The sprung front caster of a small warehouse robot slides in a ball bushing, and this part holds that bushing upright above the chassis plate. Take the plate's top and the caster's axis as datum. The bushing has a 28 mm body and a 37 mm square flange, whose underside sits 78.5 mm up; four M4 screws on a 38 mm circle come down through it and reach 4.1 mm below it. A 33 mm coil spring round the body pushes up against this part with 15 to 25 N, its upper end 76.5 mm up. Four M4 studs stand at 11 mm fore and aft and 54 mm to each side. Below, the caster swings through a 73 mm wide opening in the plate, open ahead. A hard stop pushes the bushing up with about 50 N. Yearly need: 2,000, for dry indoor use.

The spring's end and the flange's underside are 2 mm apart, so a 2 mm sheet fits between them and serves both. I bend it as a bridge: a top 42 mm wide, two legs centred 43 mm from the axis, and feet turned outward over the studs. The legs' inner faces, at 42 mm, clear the opening, which reaches 36.5 mm to each side.

The bushing passes a 28.3 mm hole. Its screws go into M4 threads in the sheet itself, because nuts below would foul the spring. The screws' tips lie 17 mm from the axis and the spring reaches 16.5.

In a hard stop the bushing's 50 N and the spring's 25 N add up to 75 N. Were it all to act on the axis, the bending moment would be 75 x 86 / 4 = 1,613 N mm. Beside the hole 13.7 mm of width is left, which would give about 177 MPa, and the softest DC01 yields at 140. But the screws pull 13.4 mm to each side of the axis, and the spring's ring presses 9.9 mm to each side on average. That leaves 25 x 29.6 + 12.5 x 33.1 = 1,154 N mm, or about 126 MPa, before counting the steel flange screwed over it. Steel DC01 bends easily at a 2 mm radius. It is laser-cut, bent feet first, then tapped and zinc-plated.

The model, in CadQuery:

```python
"""Front bridge. Z = 0 is the floor, 11 below the chassis plate's top (DECK)."""

import cadquery as cq

SIDES = (-1, 1)
CLEAR = {3: 3.4, 4: 4.5, 5: 5.5, 6: 6.2, 8: 8.4}
SHEET = 2
BEND_R = 2

GROUND = 8
CHASSIS_T = 3
DECK = GROUND + CHASSIS_T
CASTER_H = 49
BRIDGE_W = 42
CASTER_LEG_Y, CASTER_FOOT_Y = 43, 63
CASTER_STUDS = (22, 108)
BUMP = 3.5
SPRING_SEAT = CASTER_H + 3
BUMPER_T = 3
GUIDE_D = 28
GUIDE_L = 37
GUIDE_FLANGE_T = 6
GUIDE_BOLTS_R = 19
GUIDE_FOOT = SPRING_SEAT + BUMPER_T + BUMP
GUIDE_TOP = GUIDE_FOOT + GUIDE_L
SPRING_TOP = GUIDE_TOP - GUIDE_FLANGE_T - SHEET

LEG_IN, LEG_OUT = CASTER_LEG_Y - SHEET / 2, CASTER_LEG_Y + SHEET / 2

# half of the bent sheet's section, from the underside of the top to its upper face
half = [
    (LEG_IN, SPRING_TOP),
    (LEG_IN, DECK),
    (CASTER_FOOT_Y, DECK),
    (CASTER_FOOT_Y, DECK + SHEET),
    (LEG_OUT, DECK + SHEET),
    (LEG_OUT, SPRING_TOP + SHEET),
]
bridge = (
    cq.Workplane("YZ")
    .polyline(half + [(-y, z) for y, z in reversed(half)])
    .close()
    .extrude(BRIDGE_W / 2, both=True)
)

# bends: y, z, corner radius
for y, z, radius in (
    (LEG_IN, SPRING_TOP, BEND_R),
    (LEG_OUT, SPRING_TOP + SHEET, BEND_R + SHEET),
    (LEG_OUT, DECK + SHEET, BEND_R),
    (LEG_IN, DECK, BEND_R + SHEET),
):
    for side in SIDES:
        bridge = bridge.edges(cq.selectors.NearestToPointSelector((0, side * y, z))).fillet(radius)

# guide bore, caster studs and guide bolts
bridge = (
    bridge.faces(">Z")
    .workplane(origin=(0, 0, 0))
    .hole(GUIDE_D + 0.3)
    .faces(">Z")
    .workplane(origin=(0, 0, 0))
    .rarray(*CASTER_STUDS, 2, 2)
    .hole(CLEAR[4])
    .faces(">Z")
    .workplane(origin=(0, 0, 0))
    .polarArray(GUIDE_BOLTS_R, 45, 360, 4)
    .hole(4)
)

result = bridge
```
